Design the shaft that carries the toothed sector in a dial gauge's movement. It swings by up to 27 degrees as pressure rises, and must turn freely so that the pointer does not stick.

Heights are from the inner face of the back plate. The front plate's inner face is at 4.2 mm. Both plates are brass, 1.6 mm thick, with reamed 2.0 mm bearing holes in line. The dial lies flat on the front plate, so nothing may stand out of it.

The sector is 0.8 mm thick with a 3.0 mm bore, and its back face must sit at 1.0 mm. It must stay tight and square on the shaft. The link pulls the sector with 0.22 N and the pinion loads its teeth with 0.1 N, so the shaft carries about 0.3 N sideways and no driving torque.

The movement runs dry or in glycerine, on vibrating pumps, from -60 to +60 °C. We need 60,000 a year, one per gauge.

Two thin pivots, a seat for the sector and shoulders that set the heights: all of it is round and on one axis, so I turn it from brass C260 bar in one chucking. The pivots and the seat then run true to each other.

- **Pivots:** 1.95 mm in 2.0 mm holes. They reach 1 mm into each plate, which leaves the front one 0.6 mm short of the dial.
- **End play:** the shoulders stand at 0.2 and 4.0 mm, so the shaft floats by 0.4 mm in all and cannot be pinched between the plates.
- **Seat:** a 4.5 mm flange ends at 1.0 mm and holds the sector at its height. The seat above it is 3 mm across, as the bore.
- **Fixing:** the seat's end is staked over the sector to 3.6 mm across, which holds it square against the flange. This needs a ductile brass.

Above the seat the shaft is 2.6 mm across, so that the sector slides on freely from the front and the seat has an edge to stake.

CAD program (CadQuery, mm):

```python
"""Sector arbor."""

import cadquery as cq

STEM_Z = 14
FLATS = 22
DIAL_Z = 32.4
PLATE_T, BACK_Z = 1.6, STEM_Z + FLATS / 2
FLOOR_Z, FRONT_Z = BACK_Z + PLATE_T, DIAL_Z - PLATE_T
GAP = FRONT_Z - FLOOR_Z
PIVOT_D = 2
PIVOT_L = 1
SHAFT_D = 3
PLAY = 0.05
END_PLAY = 0.2
SECTOR_Z = 1
SECTOR_T = 0.8
ARBOR_FOOT = [(PIVOT_D - PLAY, END_PLAY), (4.5, SECTOR_Z)]
ARBOR_TOP = [(2.6, GAP - END_PLAY), (PIVOT_D - PLAY, GAP + PIVOT_L)]


def turned(*points):
    """Revolves (radius, z) points about Z."""
    return cq.Workplane("XZ").polyline(points).close().revolve(360, (0, 0), (0, 1))


def stepped(start, *steps):
    """A round piece that rises from z = start in steps of (diameter, top)."""
    points = [(0, start)]
    for d, top in steps:
        points += [(d / 2, points[-1][1]), (d / 2, top)]
    return turned(*points, (0, points[-1][1]))


top = SECTOR_Z + SECTOR_T

result = stepped(-PIVOT_L, *ARBOR_FOOT, (SHAFT_D, top), (SHAFT_D + 0.6, top + 0.3), *ARBOR_TOP)
```
